To tell a controller that a valve has reached either of two positions, 90° apart, something opaque must turn with the valve's shaft and darken one of two slotted light barriers.

Zero height is the shoulder of the shaft on which the part rests. Above it the shaft offers a seat 12 mm across and 1 mm high, with a flat 5.2 mm from the axis. The shaft is of stainless 304, and thinner above the seat. The shadow must fall on the side opposite this flat. The barriers' slots are 5 mm wide, centred on a radius of 17 mm; the barriers are 6 mm wide along the turn. Their tops lie 1.1 mm below zero and the slots' floors 8.6 mm below. A fixed plate hangs 2.3 mm above zero. The shaft turns at 100° a second, and traces of reagent may reach it. Quantity: 2,000 a year.

A small arm with one bent end is a laser-cut sheet part. Stainless 304, 1 mm thick, fills the seat's height exactly and stays 1.3 mm under the fixed plate.

The hole is 12.1 mm across with its flat at 5.25 mm, so the flag goes on at one angle only. Nothing above holds it down, and the 1.3 mm under the plate would let it lift off the 1 mm seat and turn. So it is welded to the seat, along the seam on top; both are stainless 304. A ring about 2 mm wide surrounds it.

The arm is 7 mm wide, a little more than a barrier, so it covers the whole housing when centred. It bends down round a 1 mm inside radius, equal to the sheet's thickness.

The leg stands at a radius of 17 mm, with 2 mm of air on each side in the slot. It ends 7 mm below zero: 5.9 mm deep in the barrier, and 1.6 mm above the slot's floor.

The model, in OpenSCAD:

```openscad
// Valve flag.

$fn = 96;

// seat and flat are the shaft's; the flat sets the flag's angle
flag_r = 17;
flag_w = 7;
flag_t = 1;
flag_drop = 8;
flag_seat = 12;
flag_flat = 5.2;

bend_y = 1.5 * flag_t - flag_r;

module seat() {
    r = flag_seat / 2 + 0.05;
    intersection() {
        circle(r);
        translate([-r - 1, -r - 1])
            square([2 * r + 2, r + 1 + flag_flat + 0.05]);
    }
}

module flag_arm(y0) {
    difference() {
        union() {
            circle(flag_seat / 2 + 2);
            translate([-flag_w / 2, y0])
                square([flag_w, -y0]);
        }
        seat();
    }
}

// side profile: x runs along the arm, y is up
module flag_bend() {
    translate([bend_y, -flag_t])
        intersection() {
            difference() {
                circle(2 * flag_t);
                circle(flag_t);
            }
            translate([-2 * flag_t, 0])
                square(2 * flag_t);
        }
    translate([-flag_r - flag_t / 2, -flag_drop + flag_t])
        square([flag_t, flag_drop - 2 * flag_t]);
}

union() {
    linear_extrude(height = flag_t)
        flag_arm(bend_y);
    rotate([90, 0, 90])
        linear_extrude(height = flag_w, center = true)
            flag_bend();
}
```
